A copper finger in a switch clip loses its grip with heat and time. This part stands behind it and keeps the pressure up.

- The finger is 18 wide and hangs from a root 14 high. It touches the blade 45 below the root's middle, where its back is 2.7 from the clip's mid-plane.
- The back of the root is 3.2 from the mid-plane; two 3 mm rivets, 9.4 apart, with heads 5.2 across, hold the stack.
- Wanted on the finger: 15 to 25 N with the blade in.
- Room: up to 10 from the mid-plane and 50 below the root's middle.
- Up to about 100 °C, greased, no current to carry.
- 32,000 a year.

Stainless 301 strip keeps its spring at 100 °C and needs no plating. At 32,000 a year it is blanked and formed on a multi-slide.

The blade is 0.6 thick and 18 wide, like the finger. From the root it leans out to 5.2 from the mid-plane, then comes back in and touches the finger about 43 down, just short of the contact line, so the force goes almost straight to the contact. The end turns away, so no edge digs into the copper. Bends have a 2.4 inside radius, four times the thickness.

The shape is the fitted one. It is formed 12 degrees further closed at the root, about 7.1 mm at the touching point. Under load the root's lower edge lifts off the stack, so the spring bends from the edge of the rivet heads, 2.6 below the root's middle, over a free length of about 40.4. That gives about 20 N and 745 MPa, within reach of hard-rolled 301, or about 16 N if the root also flexes between the heads and its top edge. Formed only 8 degrees further closed, it would give 13 N at most, too little.

The model, in build123d:

```python
"""Load spring."""

from build123d import *

LEAF_T, SPRING_T = 1.2, 0.6
CLIP_W = 18
BAR_T = 4
ROOT = 14
CONTACT_HOLE = 3.2
CONTACT_RIVET_Y = 4.7
CLIP_BACKING = [(5.2, -30), (2.8, -43.5), (4.4, -46.5)]


def across(y):
    """Upright plane at y, with x and z as its axes; its normal points to the front."""
    return Plane.XZ.offset(-y)


def pair(x, y=0):
    return Locations((-x, y), (x, y))


def bent(points, t, radius):
    """Section of a bent strip from its middle line and inside radius."""
    with BuildSketch() as section:
        with BuildLine():
            FilletPolyline(*points, radius=radius + t / 2)
        trace(line_width=t)
    return section.sketch


shapes = [(CLIP_BACKING, CLIP_W, 0)]
t = SPRING_T
radius = 2.4
root_x = BAR_T / 2 + LEAF_T
rivet_y = CONTACT_RIVET_Y

x = root_x + t / 2
with BuildPart() as leaf:
    with Locations((x, 0)):
        Box(t, 2 * max(y + width / 2 for _, width, y in shapes), ROOT)
    for line, width, y in shapes:
        with BuildSketch(across(y)):
            add(bent([(x, 0), (x, (ROOT / 2 + 2) * (1 if line[0][1] > 0 else -1)), *line], t, radius))
        extrude(amount=width / 2, both=True)
    fillet(leaf.edges().filter_by(lambda e: abs(e.length - t) < 1e-4), 1)
    with Locations(Plane.YZ), pair(rivet_y):
        Hole(CONTACT_HOLE / 2)

result = leaf.part
```
